Two spray nozzles hang side by side below a drone's motor, on the end of an upright aluminium tube, 18 mm outside; this piece joins them to it. Measure from the tube's lower end, on its axis. The tube has 3.4 mm cross holes 13 mm up, running fore and aft, and 29 mm up, running sideways. The nozzle axes are upright, 100 mm to either side and 13 mm back, with their tips 123 mm down. Each nozzle has an M12 stud with 11 mm of thread to engage, and its tip is 64 mm below the face it screws into. An 8 mm hose with a 9.8 mm ferrule comes down to each stud from above. A nozzle weighs 42 g, and landings reach three times gravity. Crop chemicals drip over everything. 6,000 a year are needed.

A nozzle pulls with only 1.2 N in a hard landing, so the fork needs light, stiff arms. I mould it in PA6-GF30 as one piece.

A socket, 24 mm outside, takes 37 mm of the tube. Two M3 bolts cross in it at right angles, so the fork can neither rock nor turn. The socket's floor has an 8 mm drain hole, so liquid doesn't stand in the tube; the moulding is fed at that spot, and drilling the hole removes the sprue.

The arms slope down and outward from the socket. Each is a channel 16 mm wide and open below, with a 2.9 mm roof and sides that draft thins from 3.3 mm by the socket to 2.4 mm at the lower edge by the eye. The closed top sheds liquid, and the open underside lets the mould draw without slides; the cross holes for the bolts are drilled afterwards.

Each arm ends in an eye 18 mm across and 24 mm high, its lower face 59 mm down, where the nozzle needs it. The M12 hole goes right through: the stud fills the lower 11 mm, and the ferrule sits protected in the rest.

The model, in build123d:

```python
"""Fork. Heights are from the ground: the tube's lower end is at z = 243, on the z axis. x runs sideways and +y is back."""

import math
from functools import cache
from build123d import *

DRAFT = 0.6  # degrees, on every moulded wall
X, Y, Z = Vector(1, 0, 0), Vector(0, 1, 0), Vector(0, 0, 1)
SIDES = (1, -1)
GEAR_D = 18
TEE_D = 24
STEM_FIT = GEAR_D + 0.2
STEM_BOLTS_Z = (355, 256)
FORK_TOP, FORK_SOCKET, FORK_HALF, FORK_END, FORK_EYE_BOTTOM, FORK_EYE_D, FORK_WIDTH, FORK_DEPTH, FORK_SET = 240, 280, 100, 208, 184, 18, 16, 15, 13
STEM_BOTTOM = FORK_TOP + 3
NOZZLE_THREAD = 12
FORK_DRAIN = 8
FORK_CROSS_Z = 272
FORK_SPURS = (((16, 226), (24, 217), (30, 222)), ((80, 199), (85, 189), (93, 195)))


def across(half):
    """The whole outline of a right half."""
    return [*half, *[(-u, v) for u, v in reversed(half) if u]]


def sides_of(points):
    """A point and the outward normal of each side of an outline."""
    pairs = list(zip(points, [*points[1:], points[0]]))
    turn = math.copysign(1, sum(a[0] * b[1] - b[0] * a[1] for a, b in pairs))
    return [(Vector(a), Vector(b[1] - a[1], a[0] - b[0]).normalized() * turn) for a, b in pairs]


def inset(points, by):
    sides = sides_of(points)
    return [tuple(p - (m + n) * (by / (1 + m.dot(n))))[:2] for (_, m), (p, n) in zip([sides[-1], *sides], sides)]


def prism(points, start, end, draft=DRAFT, plane=Plane.XY):
    """A drafted extrusion: true to the outline at start, narrower toward end."""
    a = [plane.from_local_coords((u, v, start)) for u, v in points]
    b = [plane.from_local_coords((u, v, end)) for u, v in inset(points, abs(end - start) * math.tan(math.radians(draft)))]
    rims = [a, b, *[(a[k - 1], a[k], b[k], b[k - 1]) for k in range(len(a))]]
    return Solid(Shell([Face(Wire.make_polygon(rim)) for rim in rims])).fix()


def peg(d, start, way, length, draft=DRAFT):
    """A round boss or hole, d across at start."""
    plane = Plane(start, z_dir=way)
    if not draft:
        return Solid.make_cylinder(d / 2, length, plane)
    return Solid.make_cone(d / 2, d / 2 - length * math.tan(math.radians(draft)), length, plane)


def rod(d, start, way, length):
    return peg(d, start, way, length, 0)


def and_mirrored(shapes):
    return [*shapes, *[s.mirror(Plane.YZ) for s in shapes]]


def fork_roof(drop=0.0, reach=130):
    """All that lies under the top of the fork."""
    return prism(across([(16, FORK_TOP - drop), (FORK_HALF - 10, FORK_END - drop), (reach, FORK_END - drop), (reach, 150)]), -50, 50, 0, Plane.XZ)


@cache
def make_fork():
    strip = lambda x0, x1, half: [(x, FORK_SET * x / FORK_HALF + k * half) for x, k in ((x0, -1), (x1, -1), (x1, 1), (x0, 1))]
    with BuildPart() as fork:
        under = fork_roof(FORK_DEPTH - 0.5, 140).cut(*[prism(list(spur), -60, 60, 0, Plane.XZ) for spur in FORK_SPURS])
        add(and_mirrored([prism(strip(4, FORK_HALF - 2, FORK_WIDTH / 2), FORK_TOP, FORK_EYE_BOTTOM) & (fork_roof() - under)]))
        add([peg(TEE_D, (0, 0, FORK_TOP), Z, FORK_SOCKET - FORK_TOP), peg(TEE_D, (0, 0, FORK_TOP), -Z, FORK_DEPTH)])
        # Both arms are channels that open downward
        channel = prism(strip(TEE_D / 2 + 0.5, FORK_HALF - FORK_EYE_D / 2 - 0.6, FORK_WIDTH / 2 - 3.4), FORK_TOP, FORK_EYE_BOTTOM, -DRAFT) & fork_roof(3.2)
        add([*and_mirrored([channel]), peg(GEAR_D, (0, 0, FORK_TOP), -Z, 20, -DRAFT)], mode=Mode.SUBTRACT)
        add([peg(FORK_EYE_D, (k * FORK_HALF, FORK_SET, FORK_END), -Z, FORK_END - FORK_EYE_BOTTOM) for k in SIDES])
        add([peg(STEM_FIT, (0, 0, STEM_BOTTOM), Z, 40, -DRAFT), rod(FORK_DRAIN, (0, 0, FORK_TOP), Z, 4), rod(3.4, (0, -20, STEM_BOLTS_Z[1]), Y, 40), rod(3.4, (-20, 0, FORK_CROSS_Z), X, 40)], mode=Mode.SUBTRACT)
        add([rod(NOZZLE_THREAD, (k * FORK_HALF, FORK_SET, FORK_EYE_BOTTOM), Z, 25) for k in SIDES], mode=Mode.SUBTRACT)
    return fork.part


result = make_fork()
```
